Each end of a robot's body is closed by a 54 mm square cap that carries a wheel drive, and a gasket seals the joint against jets of water. Take the cap's centre as datum. Four screws stand at ±22 mm both ways. Round each, a raised pad fills the corner from 19.4 mm outward, with a 2.6 mm radius at its inner corner, and holds the cap 0.65 mm off the body. The body's opening reaches 24.1 mm from the centre on each side and steps in to 16.8 mm round the screws. The screws bite in plastic, so the seal may push with 50 N at most. Temperatures run from -10 to 60 °C. 20,000 a year.

The pads leave 0.65 mm, so soft EPDM sponge 1 mm thick is squeezed by 35%.

The seal has to pass inside the screws, or water would follow them into the body. The outline is therefore a 53.4 mm square with its four corners cut away, 0.2 mm clear of the pads. The window steps in at the corners in the same way, which gives a band 3.2 mm wide everywhere. It overhangs the opening by 0.6 to 0.8 mm and still rests on at least 2.4 mm of the body.

The band covers about 620 mm², of which about 500 mm² rests on the body and is squeezed. At 35 to 60 kPa it pushes with 18 to 30 N, under 8 N a screw.

It looks the same after each quarter turn, so it can't be laid on wrongly. It is cut from self-adhesive sheet on a steel-rule die and stuck to the cap before the cap is fitted.

The model, in build123d:

```python
"""Cap gasket. The origin lies on the wheel's axle, and the cap's centre at x = y = 8.5; the face at z = 1 sticks to the cap."""

import math
from build123d import *

LEFT, RIGHT = SIDES = (-1, 1)
DRAFT = 1
CUT = Mode.SUBTRACT
UNDER = 22
ROOF = 77
AXLE_Z = 41
CAP = 54
CAP_FOAM = 1
CAP_PAD = 2.6
CAP_OFF = (UNDER + ROOF) / 2 - AXLE_Z
CAP_PITCH = 44


def rect(x0, x1, y0, y1, r=0):
    with BuildSketch() as outline:
        with Locations(((x0 + x1) / 2, (y0 + y1) / 2)):
            RectangleRounded(abs(x1 - x0), abs(y1 - y0), r) if r else Rectangle(abs(x1 - x0), abs(y1 - y0))
    return outline.sketch


def oblong(length, width, r=0, at=(0, 0)):
    return rect(at[0] - length / 2, at[0] + length / 2, at[1] - width / 2, at[1] + width / 2, r)


def draw(outline, z0, z1, draft=DRAFT, mode=Mode.ADD, on=Plane.XY):
    """Extrudes an outline from z0 to z1 of a plane; it narrows by the draft on its way."""
    prism = extrude(outline, abs(z1 - z0), dir=(0, 0, z1 - z0), mode=Mode.PRIVATE).solid()
    if draft:
        prism = prism.draft(prism.faces() - prism.faces().filter_by(Plane.XY), Plane.XY, draft * math.copysign(1, z1 - z0))
    return add(prism.moved(on.offset(z0).location), mode=mode)


def cap_screws():
    return [(CAP_OFF + a * CAP_PITCH / 2, CAP_OFF + b * CAP_PITCH / 2) for a in SIDES for b in SIDES]


def cap_corner(screw, r):
    """A corner of the cap, which ends at r from its screw."""
    return oblong(16, 16, r, [v + math.copysign(8 - r, v - CAP_OFF) for v in screw])


with BuildPart() as gasket:
    draw(oblong(CAP - 0.6, CAP - 0.6, 0, (CAP_OFF, CAP_OFF)), 0, CAP_FOAM, 0)
    for screw in cap_screws():
        draw(cap_corner(screw, CAP_PAD + 0.2), 0, CAP_FOAM, 0, CUT)
    with BuildSketch() as window:
        add(oblong(CAP - 7, CAP - 7, 0, (CAP_OFF, CAP_OFF)))
        for screw in cap_screws():
            add(cap_corner(screw, CAP_PAD + 3.4), mode=CUT)
        fillet(window.vertices().filter_by(lambda p: max(abs(p.X - CAP_OFF), abs(p.Y - CAP_OFF)) > CAP / 2 - 3.6), 1)
    extrude(amount=CAP_FOAM, mode=CUT)

result = gasket.part
```
